Please design the upper body shell of a small folding quadcopter. It covers the main board, lets the two front arms swing, and lets the user press the power switch. Datum: centre line, midway between the rotors, on the floor; y aft, z up, mm.

The lower shell meets it at z 26, from the nose at y -43.6 to the tail at y 34. A nose panel, 29.6 wide and reaching z 28.3, fills the front with 0.1 play all round. Four 1.4 x 5 countersunk screws come up from below at (±13.2, -31.8), head at z 22.4, and (±5, 28.2), head at z 23.6. The lower shell has 3.2 sockets there.

The front arms pivot at (±14.6, -23.3) and are 7.4 wide. Their tops are at z 28.6, rising to 30.5 from 9.7 out. They swing from 25° ahead of square through 105° aft, and in a hard landing they bear upward on this shell.

The switch's top is at (0, 5.9, 29.3), with a 0.2 stroke. Wires reach z 31.3. The nose lamp board's top edge is at y -37.6, z 28.1.

We need 30,000 a year, from a tool that opens vertically.

Everything this shell touches can be reached from its open underside, so one ABS moulding drawn vertically does the job. The walls are 1 mm and the curved roof about 1.25 mm.

The button is part of the roof. A C-shaped slot, 0.6 mm wide, frees a round tab of 3.8 mm radius on a neck 3.8 mm wide. The neck is thinned from inside to 0.95 mm so that it bends more easily. A post under the tab stops 0.3 mm above the switch, so the finger moves it 0.3 + 0.2 = 0.5 mm to a full press. The power sign is sunk 0.15 mm into the tab.

The arches follow the arms' sweep and leave 0.15 mm above them: free in normal use, but close enough to support an arm when its foot hits the floor.

Four 3 mm bosses enter the lower shell's sockets, so the same features locate and fasten it. Two lugs end 0.1 mm above the lamp board and keep it down.

The model, in build123d:

```python
"""Top shell."""

import functools
import math
from build123d import *

TRACK, WHEELBASE = 118, 88  # between the rotor axes
ARM_LENGTH, ARM_SWEEP = 49, 25
FOLD = 105
ARM_Z = 22  # underside of a front arm
PIVOT_X = TRACK / 2 - ARM_LENGTH * math.cos(math.radians(ARM_SWEEP))
PIVOT_Y = WHEELBASE / 2 - ARM_LENGTH * math.sin(math.radians(ARM_SWEEP))
WALL, DRAFT, PLAY = 1, 1, 0.1  # play is a side
PILOT = 1.1
BOSS = 3
CHIN_Z = 22.4
SPLIT_Z = 26
FLOOR, ROOF = 1.1, 1.25
SPINE_X, TAIL_Y = 12.5, 34
SHOULDER = [(7.3, -43.6, 28.4, 0.6, 0.3), (16, -38.9, 27, 0.45, 0.9), (18.7, -29.6, 28.9, 0.75, 1), (20.5, -19.5, 30.7, 1.1, 1), (18.9, -12.2, 31, 1, 1), (11, -8.9, 31, 0.5, 0.5)]
SHOULDER_CROWN = [(-45, 29, 26.4), (-39, 30.6, 28.3), (-33, 31.8, 29.9), (-24, 32.8, 31.3), (-16, 33, 31.6), (-8, 33, 31.6)]  # y, z in the middle, z 21 out
SPINE_CROWN = [(-45, 29.2, (6.1, 29), (6.6, 28.95), (7.6, 27.4)), (-33, 32.3, (9.1, 31.9), (9.7, 31.8), (10.8, 30.1)), (-21, 33.8, (10.4, 33.2), (11.1, 33.1), (12.3, 31.3)),
               (-9, 34.3, (10.9, 33.6), (11.9, 33.4), (13.2, 32)), (8, 34.1, (10.2, 33.1), (11.5, 32.8), (13.2, 30.4)), (24, 32.6, (9, 31.2), (10.9, 30.9), (13.2, 28)),
               (36, 29.7, (7.8, 28.4), (10.4, 28.2), (13.2, 25.8))]
PANEL_LINE = [(8.6, -13.8), (9.9, -8.6), (14, -8.6)]
BUTTON_Y, BUTTON_R, BUTTON_SLOT, BUTTON_NECK, BUTTON_ROOT = 8.6, 3.8, 0.6, 3.8, 13.8
BUTTON_MARK = (2.1, 0.5, 0.15)  # the power sign sunk in the button: radius, line width, depth
SWITCH_Y, BUTTON_GAP, BUTTON_HINGE = 5.9, 0.3, 0.95  # the gap over the switch and the thickness of the neck
NOSE_WINDOW = [(6.5, 24.4), (7.8, 23.6), (13.5, 24.4), (14.9, SPLIT_Z), (13.6, 28.1), (7.3, 28.4)]  # x, z
NOSE_BOARD_Y = -37.6
BAY_ROOF = 23.6
ARCH = 0.15
SHELL_SCREWS = [(13.2, -31.8, CHIN_Z), (5, 28.2, BAY_ROOF)]  # x, y, z of the head
PCB = 0.8
MAIN_Z = 26.9
NOSE_BOARD = (26, 4.6)
SWITCH = (3, 2.5, 1.6)
ARM_HALF = 3.7
ROOT_TOP = 6.6
RIDGE, BLOCK, DECK = 8.5, 9.3, 5.8
ARM_TOP = [(7, ROOT_TOP), (9.7, RIDGE), (26.6, RIDGE), (27.2, BLOCK), (32, BLOCK), (35.5, DECK)]


def lean(height, angle=DRAFT):
    return abs(height) * math.tan(math.radians(angle))


def polar(r, angle):
    return r * math.cos(math.radians(angle)), r * math.sin(math.radians(angle))


def mirrored(half):
    """A closed outline, anticlockwise, from its right half."""
    return [*half, *[(-u, v) for u, v in reversed(half)]]


def box_outline(x0, x1, y0, y1):
    return [(x0, y0), (x1, y0), (x1, y1), (x0, y1)]


def inset(points, by):
    """An anticlockwise outline moved inward, by one distance or by one for each corner."""
    moved = []
    for k, p in enumerate(points):
        a, b = (Vector(p) - Vector(points[k - 1])).normalized(), (Vector(points[(k + 1) % len(points)]) - Vector(p)).normalized()
        step = (by[k] if isinstance(by, list) else by) / (1 + a.dot(b))
        moved.append((p[0] - (a.Y + b.Y) * step, p[1] + (a.X + b.X) * step))
    return moved


def level(points, z):
    return Wire.make_polygon([(x, y, z[k] if isinstance(z, list) else z) for k, (x, y) in enumerate(points)])


def stack(*wires):
    return Solid.make_loft(list(wires), ruled=True)


def tapered(points, z0, z1, angle=DRAFT):
    """A prism with that outline at z0, which narrows toward z1."""
    return stack(level(points, z0), level(inset(points, lean(z1 - z0, angle)), z1))


def along_y(profile, y0, y1):
    return Solid.extrude(Face(Wire.make_polygon([(x, y0, z) for x, z in profile])), (0, y1 - y0, 0))


def brick(x0, x1, y0, y1, z0, z1):
    return Solid.make_box(abs(x1 - x0), abs(y1 - y0), abs(z1 - z0), Plane((min(x0, x1), min(y0, y1), min(z0, z1))))


def turned(profile, angle=360, start=0):
    """A profile of (radius, z), revolved about z."""
    return Solid.revolve(Face(Wire.make_polygon([(r, 0, z) for r, z in profile])), angle, Axis.Z).rotate(Axis.Z, start)


def post(x, y, root, tip, d=BOSS, angle=0.6):
    """A drafted boss or core pin, d across at its tip."""
    return Solid.make_cone(d / 2 + lean(tip - root, angle), d / 2, abs(tip - root), Plane((x, y, root), z_dir=(0, 0, tip - root)))


def pair(shape):
    return [shape, shape.mirror(Plane.YZ)]


def shoulder_outline(wall=0.0):
    return inset(mirrored([s[:2] for s in SHOULDER]), wall)


def shoulder_column(k):
    return [s[k] for s in SHOULDER + SHOULDER[::-1]]


@functools.cache
def hood(wall=0.0):
    """All that lies under the curved top, or so far inside it."""
    low, spine, shoulders = SPLIT_Z - 4, [], []
    for y, z, (x1, z1), (x2, z2), (x3, z3) in SPINE_CROWN:
        side = [(x1 - 0.3 * wall, y, z1 - ROOF * wall), (x2 - 0.5 * wall, y, z2 - ROOF * wall), (x3 - 0.9 * wall, y, z3 - 0.6 * wall), (x3 - 0.9 * wall, y, low)]
        other = [(-x, y, h) for x, _, h in side[::-1]]
        spine.append(Wire([Edge.make_three_point_arc(other[-1], (0, y, z - ROOF * wall), side[0]), *Wire.make_polygon(side + other, close=False).edges()]))
    for y, z, edge in SHOULDER_CROWN:
        corners = [(21, y, edge - wall), (21, y, low - 1), (-21, y, low - 1), (-21, y, edge - wall)]
        shoulders.append(Wire([Edge.make_three_point_arc(corners[-1], (0, y, z - ROOF * wall), corners[0]), *Wire.make_polygon(corners, close=False).edges()]))
    return Solid.make_loft(spine).fuse(Solid.make_loft(shoulders))


@functools.cache
def top_skin(wall=0.0):
    """The body above the seam; with a wall, the room inside it."""
    outline, creases, top = shoulder_outline(wall), [z - 0.35 * wall for z in shoulder_column(2)], 35
    drafts = [lean(z - SPLIT_Z) for z in creases]
    chamfers = [d + (top - z) * s for d, z, s in zip(drafts, creases, shoulder_column(3))]
    facets = stack(level(outline, SPLIT_Z - wall), level(inset(outline, drafts), creases), level(inset(outline, chamfers), top))
    spine = tapered(box_outline(wall - SPINE_X, SPINE_X - wall, -22, TAIL_Y - wall), SPLIT_Z - wall, top + 1)
    return (facets.fuse(spine) & hood(wall)).solid()


def swing(sy, z0, z1, less=0.0):
    """What a right arm sweeps as it folds, in plan, drafted from z0 to z1. Its two ends lie just beyond where the arm stops on the lower shell."""
    half, far = ARM_HALF + 0.06 - less, 30
    folded = [Vector(x, half).rotate(Axis.Z, FOLD) for x in (far, 0)]
    outline = [(0, -half), (far, -half), polar(far * 1.3, FOLD / 2), *[(p.X, p.Y) for p in folded]]
    shape = tapered(outline, z0, z1, 0.6).rotate(Axis.Z, -ARM_SWEEP).translate((PIVOT_X, -PIVOT_Y, 0))
    return shape if sy < 0 else shape.mirror(Plane.XZ)


@functools.cache
def arm_arch():
    """The opening for the right front arm in the top shell."""
    (x0, z0), (x1, z1) = ARM_TOP[:2]
    roof = turned([(0, 0), (50, 0), (50, z1 + ARCH), (x1 - 0.2, z1 + ARCH), (x0 - 0.2, z0 + ARCH), (0, z0 + ARCH)], start=180)
    return (swing(-1, SPLIT_Z - 1, 33) & (Pos(PIVOT_X, -PIVOT_Y, ARM_Z) * roof)).solid()


def nose_window(less=0.0):
    return along_y(inset(mirrored(NOSE_WINDOW), less), -50, -37.4)


switch_top = MAIN_Z + PCB + SWITCH[2]
with BuildPart() as inside:
    for x, y, z in SHELL_SCREWS:
        add(pair(post(x, y, 34, z + FLOOR).cut(post(x, y, z, z + 6.8, PILOT - 0.08))))
    add(post(0, SWITCH_Y, 35, switch_top + BUTTON_GAP, 1.6))
    add(pair(tapered(box_outline(3.9, 5.1, NOSE_BOARD_Y - 0.8, NOSE_BOARD_Y + 1.6), 33, CHIN_Z + FLOOR + NOSE_BOARD[1] + PLAY)))
with BuildPart() as line:
    with BuildSketch(Plane.XY.offset(31)):
        Polygon(*[(-x, y) for x, y in PANEL_LINE[::-1]], *PANEL_LINE, *[(x - 0.3, y + 0.4) for x, y in PANEL_LINE[::-1]], *[(0.3 - x, y + 0.4) for x, y in PANEL_LINE], align=None)
    extrude(amount=5, dir=(0, 0, 1))
    add(hood().translate((0, 0, -0.2)), mode=Mode.SUBTRACT)
    add(brick(-12.2, 12.2, -20, 0, 30, 37), mode=Mode.INTERSECT)
with BuildPart() as mark:
    r, wide, deep = BUTTON_MARK
    with BuildSketch(Plane((0, BUTTON_Y, 33))):
        Circle(r + wide / 2)
        Circle(r - wide / 2, mode=Mode.SUBTRACT)
        Rectangle(r, 2 * r, align=(Align.CENTER, Align.MAX), mode=Mode.SUBTRACT)
        Rectangle(wide, r + wide, align=(Align.CENTER, Align.MAX))
    extrude(amount=2)
    add(hood().translate((0, 0, -deep)), mode=Mode.SUBTRACT)
with BuildPart() as shell:
    add(top_skin())
    add(top_skin(WALL), mode=Mode.SUBTRACT)
    add([s & hood(WALL / 2) for s in inside.solids()])
    add([nose_window(), *pair(arm_arch()), line.part, mark.part], mode=Mode.SUBTRACT)
    add(brick(-BUTTON_NECK / 2 - 0.3, BUTTON_NECK / 2 + 0.3, BUTTON_Y + 2, BUTTON_ROOT + 0.5, 30, 36) & hood(BUTTON_HINGE / ROOF), mode=Mode.SUBTRACT)
    with BuildSketch(Plane.XY.offset(32.3)):  # the slot that frees the power button
        for grow, mode in ((BUTTON_SLOT, Mode.ADD), (0, Mode.SUBTRACT)):
            with Locations((0, BUTTON_Y)):
                Circle(BUTTON_R + grow, mode=mode)
                Rectangle(BUTTON_NECK + 2 * grow, BUTTON_ROOT - BUTTON_Y, align=(Align.CENTER, Align.MIN), mode=mode)
    extrude(amount=3, mode=Mode.SUBTRACT)

result = shell.part
```
